- Leads three wires out of a small metal case, keeps dust out and holds the wires when someone pulls. Datum: inner face of the wall, centre of the window; the wires run outward.
- Wall 1 mm thick. Window 5.6 × 2.6 mm, split at mid-height by the case seam, so the part is laid in before the case closes.
- Wires: 1.4 mm each, side by side and touching.
- Inside, the floor is 2.4 mm below the centre and a circuit board 3.8 mm above it. Below the seam the pocket is 10.2 mm wide, with corners of 1.6 mm radius. Above the seam the end wall is flat over only 6.3 mm, and radii of 1.6 mm lead from it into sides at 45°.
- 100 N pull on the three wires together; repeated bending outside.
- Grease may reach it.
- 3,000 a year.

Sealing and bending ask for rubber, and the grease makes it NBR. It is compression moulded, with a side core for the wire slot.

The neck is 0.15 mm larger than the window on every side, so the closing seam squeezes it tight. Flanges of 7 × 4.2 mm lie on both sides of the wall. The inner one, 1.2 mm thick, takes the pull. Above the seam its sides press 0.04 mm into the rounded corners of the pocket, which rubber allows. The outer part is 3 mm long and tapers by 6°, to ease the bend of the wires.

The slot is 4 × 1.3 mm, smaller than the row of wires, so it grips them. They are also bonded in: 100 N on 49 mm² of slot wall is 2 MPa. The inner flange bears on only about 14.5 mm², or 6.9 MPa. That is high for rubber, so the pull has to be tested.

CAD program (CadQuery, mm):

```python
"""Grommet. Origin on the inner face of the wall; the lead runs along +y."""

import cadquery as cq

WALL = 1
NOTCH_W, NOTCH_H, GROMMET_SQUEEZE = 5.6, 2.6, 0.15
GROMMET_SLOT = (4, 1.3)
GROMMET_W, GROMMET_H, GROMMET_IN, GROMMET_OUT, GROMMET_TAPER, GROMMET_R = 7, 4.2, 1.2, 3, 6, 0.6

flange = cq.Sketch().rect(GROMMET_H, GROMMET_W).vertices().fillet(GROMMET_R).reset()

inner = cq.Workplane("ZX").placeSketch(flange).extrude(-GROMMET_IN)
neck = (
    cq.Workplane("ZX")
    .rect(NOTCH_H + 2 * GROMMET_SQUEEZE, NOTCH_W + 2 * GROMMET_SQUEEZE)
    .extrude(WALL)
)
outer = (
    cq.Workplane("ZX", origin=(0, WALL, 0))
    .placeSketch(flange)
    .extrude(GROMMET_OUT, taper=GROMMET_TAPER)
)
slot = (
    cq.Workplane("ZX")
    .slot2D(*GROMMET_SLOT, angle=90)
    .extrude(WALL + GROMMET_OUT, both=True)
)

grommet = inner.union(neck).union(outer).cut(slot)

result = grommet
```
